Wanted, 400 a year: the base on which one saddle of a transformer's oil conservator stands on its steel arm, outdoors, with about 1.1 kN on it, half the weight of a full conservator. Taking the middle of the bolt line as datum, four M12 bolts pass through the arm's top flange at 60 and 180 mm to either side; the saddle is a channel folded from 6 mm sheet, its back 30 outboard of that line and its two flanges, 42 deep, with their outer faces at 240 to either side, and the arm's own 7 mm web stands directly under the saddle's back. The joint also earths the conservator, and its edges are within reach of hands.

A saddle of 6 mm sheet has only a thin edge at its bottom, with no place for bolts. A flat plate welded under it gives it one.

The plate is S235, 80 x 500 x 10, laser-cut. Its outer edge lies 10 beyond the saddle's back, and each end 10 beyond a flange, which leaves a ledge for the fillet weld on all three sides. The saddle's back stands straight over the arm's web, so the 1.1 kN passes down through the plate and hardly bends it; the bolts only hold it in place.

Four holes of 14 lie on the plate's middle line, at 60 and 180 to either side. They are 24 from the saddle's inner face, and an M12 head, 10.4 to its corners, leaves 13.6 for the spanner. The outline is broken by 0.5 on both faces, and the corners are rounded to 5. The bolted face is kept free of paint, because it carries the earth connection.

The part in FreeCAD (millimetres):

```python
"""Saddle foot."""

import FreeCAD as App
import Part
from FreeCAD import Vector

CLEAR = {5: 5.5, 6: 6.6, 8: 9, 10: 11, 12: 14, 16: 18, 20: 22}
PLATE_BREAK = 0.5
SADDLE_FOOT_T = 10
SADDLE_BOLT_YS = (-180, -60, 60, 180)
SADDLE_FOOT_W, SADDLE_FOOT_L, SADDLE_FOOT_R = 80, 500, 5


def plate(w, h, t, holes=(), corner=0):
    """A plate on z = 0, with holes as (x, y, diameter)."""
    part = Part.makeBox(w, h, t, Vector(-w / 2, -h / 2, 0))
    if corner:
        part = part.makeFillet(corner, [e for e in part.Edges if e.BoundBox.ZLength > t / 2])
    for x, y, d in holes:
        part = part.cut(Part.makeCylinder(d / 2, t, Vector(x, y, 0)))
    return part


flat = plate(SADDLE_FOOT_W, SADDLE_FOOT_L, SADDLE_FOOT_T, [(0, y, CLEAR[12]) for y in SADDLE_BOLT_YS], SADDLE_FOOT_R)

faces = [f for f in flat.Faces if f.BoundBox.ZLength < 0.001]
result = flat.makeChamfer(PLATE_BREAK, [edge for f in faces for edge in f.OuterWire.Edges])
Part.show(result)
```
